- Body-side half of a toy robot's right forearm. It closes the elbow and traps the fist. 100,000 a year.
- Datum: elbow axis, forearm level; positions are (ahead, up), depths from the seam, in mm.
- Elbow: a fork cheek at 3.0 and a 5.0 pin. The fork's flat roof, 4.55 from the axis, must stop the arm at straight and at 90°.
- Outer half: same outline, from 9.4 to 33.6 ahead, about 12 up and 7.6 down. Its two screw bosses, 4.6 across, reach 1.0 past the seam at (16.6, 3) and (25.8, 3) and take 2.3 × 8 screws.
- Fist: a wrist from 0.5 below to 5.5 above the axis, 2.8 deep, leaves through the front. Its flange, 1.4 larger all round, lies 30.2 to 31.65 ahead.
- 20 N sideways, 49 ahead of the elbow; twist 0.45 N m; drops from 0.9 m.

This half is the lid: everything is laid in the other one, then this one is screwed on. So it has the screw wells, 4.8 mm wide, on the side that faces the body, where they show least. Seats 2.6 mm from the seam leave the screws over 5 mm of thread. Recesses over the bosses locate the halves.

The front wall is 1.8 mm thick and notched 0.1 mm clear of the wrist. The flange behind it is larger than the notch, so the fist can't be pulled out and needs no fastener here.

The tongue and the wall it stands on are the weak place. The tongue is a 3 mm leaf, 9.9 mm high, with a 5.2 mm eye. Where it leaves the fork the load's lever is about 40 mm: 800 N mm, or 27 MPa if the two leaves slide on each other. ABS yields at about 40 MPa, so the leaf holds, with little margin. The leaf ends on the back wall. At 1.8 mm, like the other walls, this one would yield: half the moment, 400 N mm across its 13.2 mm height, makes about 56 MPa. So it is thickened inward to 3.0 mm, which brings it down to 20 MPa. That leaves only 0.6 mm to the nearer screw's tube, too thin for the mould's steel, so a web 5.2 mm wide fills it. The plastic between the well and the back face is 4.8 mm thick there and may sink a little; that face looks into the elbow. The outer half takes the other half of the moment, and its designer is asked for the same 3.0 mm wall; its nearer boss stays 1.9 mm clear of it.

The moulded shell is 10.2 mm deep with 1.8 mm walls, apart from the back wall, which is 3.0 mm.

The model, in CadQuery:

```python
"""Gun arm inner."""

import math
import cadquery as cq

WALL, BOSS_DRAFT = 1.8, 0.6
CLEAR_D, WELL_D, WELL_TUBE_D = 2.5, 4.8, 7.2
SEAT, SPIGOT = 2.6, 1  # screw seat behind the parting; boss beyond it
PLAY = 0.2
TONGUE_T = 6
TONGUE_R = 4.5
ELBOW_BOSS_D = 5
GUN_ARM = [(9.4, 9.2), (12.6, 12), (26, 12.8, 16), (33.6, 9.6), (33.6, -5), (27, -7.6, 12), (13, -7.6), (9.4, -4)]
GUN_ARM_HIGH, GUN_ARM_RIBS, GUN_ARM_SCREWS = 10.2, (13.6, 15.4, 17.2), [(16.6, 3), (25.8, 3)]
GUN_ARM_DRAFT = 1.5
GUN_ARM_BACK, GUN_ARM_WEB = 3, 5.2  # the back wall, which takes the tongue's bending; width of the web from it to the nearer screw's tube
WRIST, WRIST_HIGH = (-0.5, 5.5), 2.8


def tan(degrees):
    return math.tan(math.radians(degrees))


def side(height=0):
    """The seam, from which the half is drawn toward +x, or a plane at a height over it."""
    return cq.Workplane("YZ", origin=(height, 0, 0))


def section(height, inset):
    """The arm's outline at a height over the seam, set inward, with its corners rounded."""
    outline = GUN_ARM[::-1]
    at = [cq.Vector(*p[:2]) for p in outline]
    ways = [(q - p).normalized() for p, q in zip(at, at[1:] + at[:1])]
    sketch = side(height)
    for k, p in enumerate(at):
        a, b = ways[k - 1], ways[k]
        p = p + cq.Vector(0, 0, 1).cross(a + b) * (inset / (1 + a.dot(b)))
        if len(outline[k]) == 3:
            r, half = outline[k][2] - inset, a.getAngle(b) / 2
            start, end = p - a * (r * math.tan(half)), p + b * (r * math.tan(half))
            middle = p + (b - a).normalized() * (r / math.cos(half) - r)
            sketch = sketch.lineTo(start.x, start.y).threePointArc(middle, end)
        elif k:
            sketch = sketch.lineTo(p.x, p.y)
        else:
            sketch = sketch.moveTo(p.x, p.y)
    return sketch.close().val()


def body(wall=0):
    """The drafted arm, its edge chamfered. With wall: the room inside it, open at the base."""
    top, edge = GUN_ARM_HIGH - wall, 1.6 - 0.6 * wall
    levels = [(-1 if wall else 0, 0), (top - edge, 0), (top, edge)]
    wires = [section(h, wall + h * tan(GUN_ARM_DRAFT) + more) for h, more in levels]
    return cq.Workplane(obj=cq.Solid.makeLoft(wires, True))


def block(a0, a1, b0, b1, start, end, taper):
    """A rectangular block that narrows from start to end by the taper."""
    less = 2 * (end - start) * tan(taper)
    return (
        cq.Workplane("YZ", origin=(start, (a0 + a1) / 2, (b0 + b1) / 2))
        .rect(a1 - a0, b1 - b0)
        .workplane(offset=end - start)
        .rect(a1 - a0 - less, b1 - b0 - less)
        .loft(ruled=True)
    )


def posts(d, start):
    """A round post at each screw, d across at start, that widens outward."""
    high = 40 - start
    cone = cq.Solid.makeCone(d / 2, d / 2 + high * tan(BOSS_DRAFT), high)
    return side(start).pushPoints(GUN_ARM_SCREWS).eachpoint(lambda loc: cone.moved(loc), True)


# The forearm's half of the elbow; its two straight edges are the stops.
tongue = (
    side()
    .moveTo(-TONGUE_R, 0)
    .threePointArc((-TONGUE_R * math.sqrt(0.5), TONGUE_R * math.sqrt(0.5)), (0, TONGUE_R))
    .lineTo(12, TONGUE_R)
    .lineTo(12, -5.4)
    .lineTo(-TONGUE_R, -5.4)
    .close()
    .extrude(TONGUE_T / 2)
)

outside = body().union(tongue)
for u in GUN_ARM_RIBS:
    outside = outside.union(block(u - 0.55, u + 0.55, 11.05, 12.75, 0, GUN_ARM_HIGH - 1.8, GUN_ARM_DRAFT))
outside = outside.cut(posts(WELL_D, SEAT))  # wells in the outside, down to the screws' seats

back = GUN_ARM[0][0]
u, v = GUN_ARM_SCREWS[0]
inside = (
    body(WALL)
    .cut(block(back, back + GUN_ARM_BACK, -15, 15, -2, GUN_ARM_HIGH, -BOSS_DRAFT))  # thickens the back wall inward
    .cut(posts(WELL_TUBE_D, -2))  # a tube round each well
    # a web joins the nearer tube to the back wall
    .cut(block(u - WELL_TUBE_D / 2 - 1, u, v - GUN_ARM_WEB / 2, v + GUN_ARM_WEB / 2, -2, GUN_ARM_HIGH, -BOSS_DRAFT))
)

# Counterbored holes in the wells' floors
counterbores = side(-1.5).pushPoints(GUN_ARM_SCREWS).circle(WELL_D / 2).extrude(1.5 + SPIGOT)
clearances = side(-1.5).pushPoints(GUN_ARM_SCREWS).circle(CLEAR_D / 2).extrude(1.5 + SEAT + 0.2)

elbow_eye = side(-1).circle((ELBOW_BOSS_D + PLAY) / 2).extrude(1 + TONGUE_T / 2 + 0.3)

front, (low, high) = GUN_ARM[3][0], WRIST
wrist_top = WRIST_HIGH + PLAY / 2
wrist = (
    cq.Workplane("XY", origin=(0, 0, low - PLAY / 2))
    .polyline([(-1, front - 3), (wrist_top, front - 3), (wrist_top, front + 0.1), (-1, front + 0.4)])
    .close()
    .extrude(high - low + PLAY)
)

# The half is drawn pointing to +y; mirrored, it points to -y.
result = (
    outside.cut(inside)
    .cut(counterbores)
    .cut(clearances)
    .cut(elbow_eye)
    .cut(wrist)
    .mirror("XZ")
)
```
